Four planet gears in an excavator's final drive each turn on a fixed pin. Design that pin. Distances start at the floor of its blind hole in the carrier.

- Carrier: 60 mm hole, in the web from 0 to 22 and in the cheek from 106.4 to 122. Nothing may stand out past 122.
- Between them run two needle cages, bore 60, each 40 wide, meeting at 64.2. The needles roll directly on the pin.
- An 8 x 40 slotted spring pin enters radially through 20 mm of carrier wall, at 11 from the floor, and stops the pin from turning or sliding. It must be possible to free the pin again, although the spring pin cannot be pulled out.
- Load: 106 kN across the pin, from either side.
- Gear oil must reach the needles.
- Quantity: 12,000 a year.

The needles decide the material. With the supports taken at the middle of web and cheek, 106 kN bends the pin to only about 80 MPa, but its surface is a bearing race. So it is turned from 20MnCr5, case-hardened and ground to 59.99.

It is 121.5 long, which keeps it 0.5 inside the cheek's face. An 18 mm bore runs right through. It brings oil to a 5 mm cross hole that opens where the two cages meet, and it lets oil and air out of the blind hole during fitting.

The 8 mm hole for the spring pin goes through both walls. The spring pin is 40 long and the planet pin 60 across, so it can be driven on until it lies wholly inside. The planet pin then slides out. Chamfers of 1 mm lead it through the cages.

The part in CadQuery (millimetres):

```python
"""Output pin. z = 0 is the web's inner face and z runs up toward the floor of the blind hole, which lies at z = 22."""

import cadquery as cq

PIN_R = 30
WASHER_T = 2
END_PLAY = 0.4
CAGES = 2
CAGE_W = 40
CHEEK = 15.6
PIN_TOP = 22
CROSS_PIN_Z = 11
CROSS_PIN_D = 8

window = CAGES * CAGE_W + 2 * WASHER_T + END_PLAY

PIN_BORE_R = 9


def pin_holes():
    """An oil hole, and one right through for the spring pin, which is driven on into it to free the planet pin."""
    oil = cq.Workplane("YZ", origin=(0, 0, -window / 2)).circle(5 / 2).extrude(PIN_R)
    cross = cq.Workplane("YZ", origin=(0, 0, CROSS_PIN_Z)).circle(CROSS_PIN_D / 2).extrude(PIN_R + 2, both=True)
    return oil, cross


end = -window - CHEEK + 0.5
pin = (
    cq.Workplane("XY", origin=(0, 0, end))
    .circle(PIN_R - 0.005)
    .extrude(PIN_TOP - end)
    .edges("%CIRCLE")
    .chamfer(1)
    .faces(">Z")
    .workplane(origin=(0, 0, PIN_TOP))
    .hole(2 * PIN_BORE_R)
)
for hole in pin_holes():
    pin = pin.cut(hole)

result = pin
```
